This floor joins a parcel-sorting robot's suspension, uprights and electrics; 500 are needed a year, and each pivot loads it with up to 1.4 kN. Measured in mm from the turning centre (x forward, y left, z above ground), its top lies at z=25 with at least 18 clear below, inside a 3 mm skin with R465 ends and flats at y=±345; casters sweep R62 at (±330,±190), Ø200×50 drive wheels at (0,±300), axle z=100, rise and fall 9.4 and come off sideways, and a camera looks through Ø80 at (0,0). It locates hollow 40 mm posts at (±240,±225), 30×3 web tabs at (±100,±181.5) and, turned, (±226.5,±100), 24×10 lug tabs at (180,±197), (180,±275) and, turned, (−291,0), (−369,0), Ø12 pilots at (−330,±98), a 141×285 battery tray at (−151,0), and screws: M6 (105|255,±259), (−330,±60); M5 (412,80|110), (−386,−85|−115), (346,±30), (−404,±30); M4 (±52,±30), (115|205,±62), (110|190,−76|−140), (170,85|131); M3 (129.9,117.2), (110.1,98.9).

So many neighbours take their place from this floor that one flat laser-cut plate suits it: outline, openings and slots come from a single cut, and the threads follow in a jig. S235 welds readily to the uprights and lugs. At 5 mm thick it gives an M6 screw five turns of thread.

The caster openings are Ø140, which leaves 8 mm round the sweep. The wheel openings are 160 mm long, because a wheel at its lowest is 151 mm long where it passes the plate's top. They are open at the side, so that the wheel can come off, and end 4 mm from the tyre's inner face.

Lug slots are 0.2 mm larger than their tabs, and web slots 0.5 mm wider, so the pieces drop in and stay placed for welding. Ø12 holes drain the posts. Two windows under the battery, which its tray closes, and two behind the wheels take out weight.

The model, in build123d:

```python
"""Base plate. Its underside lies at z = 0 here, which is 20 above the ground."""

import math
from build123d import *

BODY_R = 465
BODY_Y = 345
CORNER_R = 28
SKIN = 3
BAND_FLAT = 4  # straight between two rolled radii
BASE_Z = 20
BASE_T = 5
WEB_T = 3
WHEEL_WELL = 160
FLOOR = BASE_Z + BASE_T
CROSS_X = 225
SIDE_Y = 180
POST_X = 240
POST_Y = 225
STATION_PITCH = 64
TAB_PLAY = 0.2
LUG_TAB = 24
WEB_TAB = 30
WEB_TAB_AT = 100
WEB_SLOT = 3.5
WHEEL_W = 50
TRACK = 600
ROCKER_T = 10
ROCKER_Y = 258
PIVOT_X = 180
PIVOT_Z = 56
BOSS_L = 64
LUG_T = 10
LUG_GAP = 68
SIDE_STOP_ARM = 75
REAR_STOP_ARM = 60
SPRING_ARM = 98
SPRING_PILOT_D = 12
CASTER_X = 330
CASTER_Y = 190
CASTER_WELL = 140
BATTERY_X = -151
BATTERY = (136, 280, 146.5)
CAMERA_HOLE = 80
CAMERA_POSTS = (104, 60)
DRIVE_X, DRIVE_PITCH = 160, (90, 124)
CONTACTOR_X, CONTACTOR_Y = (110, 190), -108
PRECHARGE_X, PRECHARGE_Y, PRECHARGE_PITCH = (120, 170), 108, 46  # resistor, relay
RESISTOR_HOLES = [(9.9, 9.15), (-9.9, -9.15)]
BRACKET_T = 4
BRACKET_SCREW_X = -26
SWITCH_X = 438
SWITCH_Y = 95
ISOLATOR_X = 412
ISOLATOR_Y = 100
LIDAR_X = 372
WIDE_SCREW_Y = 30
NARROW_SCREW_Y = 15
CHARGE_X = 430
UP = (0, 0, 1)
FORE = (1, 0, 0)
AFT = (-1, 0, 0)
LEFT = (0, 1, 0)
RIGHT = (0, -1, 0)
SIDES = (1, -1)
TURNS = [Rot(0, 0, 0), Rot(0, 0, 180)]


def at(point, axis=UP, x=None):
    """A place whose z is the axis; on a wall its y points up."""
    across = Vector(UP).cross(Vector(axis))
    return Location(Plane(origin=point, x_dir=x or (across if across.length > 1e-6 else FORE), z_dir=axis))


def grid(x_pitch, y_pitch):
    return [(i * x_pitch / 2, j * y_pitch / 2) for i in SIDES for j in SIDES]


def quad(x, y):
    return grid(2 * x, 2 * y)


def each(outer, inner):
    return [a * b for a in outer for b in inner]


PIVOT_Y = ROCKER_Y + ROCKER_T - BOSS_L / 2
PIVOTS = [at((PIVOT_X, PIVOT_Y, PIVOT_Z), LEFT), at((PIVOT_X, -PIVOT_Y, PIVOT_Z), RIGHT), at((-CASTER_X, 0, PIVOT_Z), AFT)]
LUGS = each(PIVOTS, [Pos(0, 0, s * (LUG_GAP + LUG_T) / 2) for s in SIDES])
STOPS = [at((PIVOT_X + i * SIDE_STOP_ARM, s * (ROCKER_Y + 1), FLOOR)) for s in SIDES for i in SIDES] + [at((-CASTER_X, s * REAR_STOP_ARM, FLOOR)) for s in SIDES]
SPRING_SEATS = [Pos(-CASTER_X, s * SPRING_ARM, FLOOR) for s in SIDES]
SWITCH_BRACKET = Pos(SWITCH_X, SWITCH_Y, FLOOR)
LIDAR_BRACKET, CHARGE_BRACKET, ISOLATOR_BRACKET = Pos(LIDAR_X, 0, FLOOR), TURNS[1] * Pos(CHARGE_X, 0, FLOOR), TURNS[1] * Pos(ISOLATOR_X, ISOLATOR_Y, FLOOR)
BRACKET_SCREWS = each([SWITCH_BRACKET, ISOLATOR_BRACKET], [Pos(BRACKET_SCREW_X, s * NARROW_SCREW_Y, BRACKET_T) for s in SIDES]) + each([LIDAR_BRACKET, CHARGE_BRACKET], [Pos(BRACKET_SCREW_X, s * WIDE_SCREW_Y, BRACKET_T) for s in SIDES])


def plan(inset, start_x):
    """The chassis' outline from one side round the front to the other, inset from the skin."""
    reach = math.hypot(BODY_R - CORNER_R, BAND_FLAT)
    bearing = math.asin((BODY_Y - CORNER_R) / reach)
    turn = bearing - math.atan2(BAND_FLAT, BODY_R - CORNER_R)
    centre, radial = Vector(reach * math.cos(bearing), BODY_Y - CORNER_R), Vector(math.cos(turn), math.sin(turn))
    with BuildLine() as line:
        corner = CenterArc(centre, CORNER_R - inset, math.degrees(turn), 90 - math.degrees(turn))
        Line(corner @ 1, (start_x, BODY_Y - inset))
        Line(corner @ 0, radial * (BODY_R - inset))
        mirror(about=Plane.XZ)
        CenterArc((0, 0), BODY_R - inset, -math.degrees(turn), 2 * math.degrees(turn))
    return line.line


with BuildPart() as plate:
    with BuildSketch():
        with BuildLine():
            add(plan(SKIN, 0))
            mirror(about=Plane.YZ)
        make_face()
        with Locations(*quad(CASTER_X, CASTER_Y)):
            Circle(CASTER_WELL / 2, mode=Mode.SUBTRACT)
        with Locations(*[(0, s * BODY_Y) for s in SIDES]):  # open to the side, where the wheels come off
            RectangleRounded(WHEEL_WELL, 2 * BODY_Y - TRACK + WHEEL_W + 8, 6, mode=Mode.SUBTRACT)
        Circle(CAMERA_HOLE / 2, mode=Mode.SUBTRACT)
        with Locations(*[(BATTERY_X, s * BATTERY[1] / 4) for s in SIDES]):  # windows that the battery tray closes
            RectangleRounded(BATTERY[0] - 26, BATTERY[1] / 2 - 24, 12, mode=Mode.SUBTRACT)
        with Locations(*[(-150, s * 260) for s in SIDES]):  # lightening windows behind the wheels
            RectangleRounded(100, 120, 15, mode=Mode.SUBTRACT)
        with Locations(*quad(POST_X, POST_Y)):  # the posts drain here
            Circle(6, mode=Mode.SUBTRACT)
        with Locations(*[Location((p.position.X, p.position.Y), 90 * (p.position.X < 0)) for p in LUGS]):
            Rectangle(LUG_TAB + TAB_PLAY, LUG_T + TAB_PLAY, mode=Mode.SUBTRACT)
        with Locations(*quad(WEB_TAB_AT, SIDE_Y + WEB_T / 2), *[Location(p, 90) for p in quad(CROSS_X + WEB_T / 2, WEB_TAB_AT)]):
            Rectangle(WEB_TAB + TAB_PLAY, WEB_SLOT, mode=Mode.SUBTRACT)
        with Locations(*[(p.position.X, p.position.Y) for p in SPRING_SEATS]):
            Circle((SPRING_PILOT_D + TAB_PLAY) / 2, mode=Mode.SUBTRACT)
        with Locations(*[(p.position.X, p.position.Y) for p in STOPS]):
            Circle(6 / 2, mode=Mode.SUBTRACT)
        with Locations(*[(p.position.X, p.position.Y) for p in BRACKET_SCREWS]):
            Circle(5 / 2, mode=Mode.SUBTRACT)
        with Locations(*grid(*CAMERA_POSTS), *[(DRIVE_X + x, y) for x, y in grid(*DRIVE_PITCH)], *[(x, CONTACTOR_Y + s * STATION_PITCH / 2) for x in CONTACTOR_X for s in SIDES],
                       *[(PRECHARGE_X[1], PRECHARGE_Y + s * PRECHARGE_PITCH / 2) for s in SIDES]):
            Circle(4 / 2, mode=Mode.SUBTRACT)
        with Locations(*[(PRECHARGE_X[0] + x, PRECHARGE_Y + y) for x, y in RESISTOR_HOLES]):
            Circle(3 / 2, mode=Mode.SUBTRACT)
    extrude(amount=BASE_T)

result = plate.part
```
